Two carbon leaves of a prosthetic foot are bolted together and part toward the heel in a narrow fork. The heel alone is too soft, so something elastic in the fork has to firm it. Take the fork's root as datum. Both faces leave it rising rearward at 20° to level; the upper then curves upward on an 80 mm radius, and the lower curves downward on about 41 mm. Both leaves are 48 mm wide. At every heel strike up to 1,470 N acts on the lower leaf about 70 mm behind the root and closes the fork. The place is damp with sweat and can't be reached in daily use. We build 2,500 feet a year, with one fork each.

I cast the wedge in polyether polyurethane of 95 Shore A, about 40 MPa. It takes repeated squeezing and stands up to damp. The wedge copies both leaf faces, so it bears over its whole area from the first load.

Natural rubber would give more of the energy back, but it is too soft to firm this heel. The load bends the leaves at the root with 1,470 N × 0.07 m = 103 N·m. In carbon laminate of about 50 GPa, the lower leaf, 6 mm thick, then closes the fork by about 0.5 mm at the wedge's middle; the upper leaf and the give of the bolted joint bring that to about 1 mm. The wedge is 8.7 mm high there. Rubber of 4 MPa would push back with 4 × 16 × 36 × 1 / 8.7 = 265 N, 20 mm behind the root. That is 5 N·m, only 5% of the load's moment. With the polyurethane the fork closes by about 0.7 mm, and the wedge pushes back with about 1,850 N and takes a third of the moment.

Nothing in the shape holds the wedge in place. The leaf faces spread at about 44° at its middle, so each squeeze drives it rearward, and friction on damp faces can't be trusted to stop it. So its whole underside is bonded to the lower leaf with two-part polyurethane adhesive, once both faces are roughened and clean. The upper face stays free. It slopes at about 36° and would need a friction of tan 36° = 0.7 to grip. Where it slips, the wedge leans rearward and takes only about half the share of the moment given above. The upper leaf then presses on it with about 1,140 N, square to the sloping face, and 1,140 × sin 44° = 790 N of that pulls along the bond. Over 16 × 36 mm this is 1.4 MPa, and the adhesive bears several times as much.

I start it 11.6 mm behind the root, where the fork is already 3 mm high. Carried on to the root, it would end in a feather edge that tears. It ends 27.6 mm behind the root, at a height of about 17 mm, so it is 16 mm long. Its width is 36 mm, which leaves 6 mm of leaf on each side for the wedge to bulge into.

The side outline is the same across the whole width. A two-part casting mould can therefore part at one side face, with a plain cavity and a flat lid.

CAD program (build123d, mm):

```python
"""Heel wedge. Fills the fork between the leaves and firms the heel

Cast in polyether polyurethane of 95 Shore A; its whole underside is bonded to the lower leaf.

x points to the heel and z up from the floor; y = 0 is the middle of the leaves' width. The fork's root lies at x = -29.6, z = 44.8.
"""

import math
from build123d import *

INNER = (0, 1, 0)


def sin(degrees):
    return math.sin(math.radians(degrees))


def cos(degrees):
    return math.cos(math.radians(degrees))


def spot(plane, x, y, z=0):
    """A point of a plane, in the coordinates that the plane lies in."""
    return tuple(plane.from_local_coords((x, y, z)))


FOOTBED = ((-230, 14), (-70, 14, 150), (20, 24, 150), (90, 24))  # 10 mm heel height
SHELL_WALL = 2.2
SOCK_WALL = 0.8
LEAF_T = (10, 10, 8, 8, 6.5, 4.5)
LEAF_BACK = 23
LEAF_TOP = 157
HEEL_T = (6, 6, 5.5, 5, 4.5, 3.5)
LEAF_SLOPE = 20
HEEL_SLOPE = 23
LEAF_BEND = 80
HEEL_BEND = 35
LEAF_UPRIGHT = 37
TOE_L = 68
LAP_START = 12
HEEL_FLAT = 22
LEAF_FLOORS = [FOOTBED[k][1] + SHELL_WALL + SOCK_WALL for k in (0, -1)]


def trace(start, heading, path):
    """The places (point, heading) at the start and end of each step of a leaf's path, and at the middle of an arc."""
    here, steps = Vector(start), []
    for step in path:
        if isinstance(step, tuple):
            radius = math.copysign(step[0], step[1])
            centre = here + Vector(-sin(heading), cos(heading)) * radius
            steps.append([(centre + Vector(sin(h), -cos(h)) * radius, h) for h in (heading, heading + step[1] / 2, heading + step[1])])
        else:
            steps.append([(here + Vector(cos(heading), sin(heading)) * run, heading) for run in (0, step)])
        here, heading = steps[-1][-1]
    return steps


LEAF_RUN = (LEAF_TOP - LEAF_UPRIGHT - LEAF_BEND - LEAF_FLOORS[0]) / sin(LEAF_SLOPE)
LEAF = trace((LEAF_BACK, LEAF_TOP), -90, [LEAF_UPRIGHT, (LEAF_BEND, LEAF_SLOPE - 90), LEAF_RUN, (LEAF_BEND, -LEAF_SLOPE), TOE_L])
LAP = Plane((LEAF[2][-1][0].X, 0, LEAF[2][-1][0].Y), (cos(LEAF_SLOPE), 0, sin(LEAF_SLOPE)), (-sin(LEAF_SLOPE), 0, cos(LEAF_SLOPE)))
HEEL_START, HEEL_LAP = spot(LAP, LAP_START, 0, -HEEL_T[0])[::2], LEAF_RUN - LAP_START
HEEL_RISE = HEEL_LAP * sin(LEAF_SLOPE) + HEEL_BEND * (2 * cos(HEEL_SLOPE) - cos(LEAF_SLOPE) - 1)
HEEL_RUN = (HEEL_START[1] + HEEL_RISE - LEAF_FLOORS[1]) / sin(HEEL_SLOPE)
HEEL = trace(HEEL_START, LEAF_SLOPE, [HEEL_LAP, (HEEL_BEND, -LEAF_SLOPE - HEEL_SLOPE), HEEL_RUN, (HEEL_BEND, HEEL_SLOPE), HEEL_FLAT])


def corners(points):
    """The edges round a polygon whose corners (u, v, radius) may be rounded: (start, end) or (start, middle, end)."""
    flat, runs = [Vector(p[0], p[1]) for p in points], []
    for k, p in enumerate(points):
        here = flat[k]
        if len(p) < 3:
            runs.append((here,))
            continue
        a, b = (flat[k - 1] - here).normalized(), (flat[(k + 1) % len(flat)] - here).normalized()
        half = math.acos(a.dot(b)) / 2
        reach, rise = p[2] / math.tan(half), p[2] / math.sin(half) - p[2]
        runs.append((here + a * reach, here + (a + b).normalized() * rise, here + b * reach))
    edges = []
    for run, following in zip(runs, runs[1:] + runs[:1]):
        edges += [run] * (len(run) == 3) + [(run[-1], following[0])] * ((run[-1] - following[0]).length > 1e-6)
    return edges


def sketch_of(plane, edges, grow=0):
    with BuildSketch(plane) as sketch:
        with BuildLine():
            for edge in edges:
                (ThreePointArc if len(edge) == 3 else Line)(*edge)
        make_face()
        if grow:
            offset(amount=grow)
    return sketch.sketch


def outline(plane, points, grow=0):
    return sketch_of(plane, corners(points), grow)


def across(points, half, mode=Mode.ADD, grow=0):
    """A side outline (x, z), extruded to both sides."""
    extrude(outline(Plane.XZ.offset(half), points, grow), 2 * half, dir=INNER, mode=mode)


def leaf_side(steps, thicknesses, sense, half):
    """The side outline of a leaf, on the plane y = -half; it lies to the left (1) or right (-1) of its path."""
    under, over = [[p for p, _ in step] for step in steps], []
    for step, t0, t1 in zip(steps, thicknesses, thicknesses[1:]):
        over.append([p + Vector(-sin(h), cos(h)) * sense * (t0 + (t1 - t0) * k / (len(step) - 1)) for k, (p, h) in enumerate(step)])
    return sketch_of(Plane.XZ.offset(half), [*under, *over, (under[0][0], over[0][0]), (under[-1][-1], over[-1][-1])])


with BuildPart() as wedge:
    across(((-18, 44), (-2, 41), (-2, 65), (-18, 53)), 18)
    for side in ((LEAF, LEAF_T, -1), (HEEL, HEEL_T, 1)):
        extrude(leaf_side(*side, 30), 60, dir=INNER, mode=Mode.SUBTRACT)

result = wedge.part
```
